The head of a serving robot is a ball, 288 mm wide and 276 high, that opens for service of the radio and speech modules inside. Please do the rear half; sizes are from the ball's centre.

- Front half: meets yours in the upright plane through the centre. A band bonded inside it reaches 9 mm into your half, and its outer face lies 3.1 mm under the ball's surface.
- Neck: a collar 108 mm across ends 129 mm below the centre, and its 88 mm spigot goes on up inside the head. They must not touch.
- Ears: a seat inside each side has holes for 2.9 mm tapping screws 42 mm behind the centre, 5 above and 27 below it. The ears go on afterwards and hide 70 mm round a point 11 below the centre. Speakers sit behind them, and their sound must get out.
- Aerial: M12 thread, 24 mm behind the crown.

It takes only knocks. 100 a year.

Half a ball, split at its widest, comes straight off a mould, so I vacuum-form it from ABS and paint it. The 3 mm wall leaves 0.1 mm over the front half's band, so this half slips over the band and is lined up by it along the crown. Forming alone doesn't hold 0.1 mm, so the mould is a male one, which sets the inside, and the band is sanded wherever it binds.

The lower cut lies 128 mm below the centre, where the ball is just 108 mm wide, so head and collar line up without a step, 1 mm apart.

Four 3.4 mm holes take the tapping screws into the ear seats, two a side. They lie within the area that the ears hide, so no screw shows, and with the ears and these screws off the half comes away backward. Draw it back only a few centimetres at first, and take the aerial's lead off the radio module. At the seam each side has a notch, 30 mm deep and about 55 mm high, through which the speaker plays into the ear.

The aerial's hole is 12.5 mm, drilled square to the surface in a jig with the screw holes; the notches are milled.

The model, in CadQuery:

```python
"""Head back."""

import math
import cadquery as cq

WALL = 3
BOND, SEAM = 0.1, 0.16  # glue line or trimming play, and the gap between two half shells
NECK_Z1 = 919
HEAD_Z, HEAD_R, HEAD_H = 1047, 144, 138
SOUND_PORT, SOUND_PORT_X = 60, 152  # opening under each ear
EAR_Z = 1036
AERIAL_Y, AERIAL_HOLE = 24, 12.5
SEAT_SCREWS = (84, 32)
CLEAR = {3: 3.4, 4: 4.5, 5: 5.5, 6: 6.6, 8: 9}


def head_ball(inset):
    r, h = HEAD_R - inset, HEAD_H - inset
    profile = (
        cq.Sketch()
        .ellipse(r, h)
        .push([((r + 1) / 2, 0)])
        .rect(r + 1, 2 * (h + 1), mode="i")
        .reset()
    )
    ball = cq.Workplane("XZ").placeSketch(profile).revolve(360, (0, 0), (0, 1))
    return ball.rotate((0, 0, 0), (0, 0, 1), -90)


def on_head(x, y, z):
    """The plane at that point of the head, from its centre, with its normal pointing outward."""
    return cq.Plane((x, y, z), (-y, x, 0), (x / HEAD_R**2, y / HEAD_R**2, z / HEAD_H**2))


def shell_screws():
    """The screws of the back of the head."""
    y = SEAT_SCREWS[0] / 2
    places = []
    for s in (1, -1):
        for way in (-1, 1):
            z = EAR_Z - HEAD_Z + way * SEAT_SCREWS[1] / 2
            x = s * math.sqrt(HEAD_R**2 * (1 - (z / HEAD_H) ** 2) - y**2)
            places.append(on_head(x, y, z))
    return places


AERIAL_AT = on_head(0, AERIAL_Y, HEAD_H * math.sqrt(1 - (AERIAL_Y / HEAD_R) ** 2))

# the head has a seam over the crown
back = (
    cq.Workplane("XY", origin=(0, SEAM / 2, NECK_Z1 + BOND - HEAD_Z))
    .box(3 * HEAD_R, 2 * HEAD_R, 3 * HEAD_H, centered=(True, False, False))
    .intersect(head_ball(0))
    .cut(head_ball(WALL))
)

sound_ports = (
    cq.Workplane("XZ", origin=(0, 0, EAR_Z - HEAD_Z))
    .pushPoints([(SOUND_PORT_X, 0), (-SOUND_PORT_X, 0)])
    .circle(SOUND_PORT / 2)
    .extrude(SOUND_PORT / 2, both=True)
)
back = back.cut(sound_ports)

for place in shell_screws():
    back = back.cut(cq.Workplane(place).circle(CLEAR[3] / 2).extrude(2 * WALL, both=True))

back = back.cut(cq.Workplane(AERIAL_AT).circle(AERIAL_HOLE / 2).extrude(10, both=True))

result = back
```
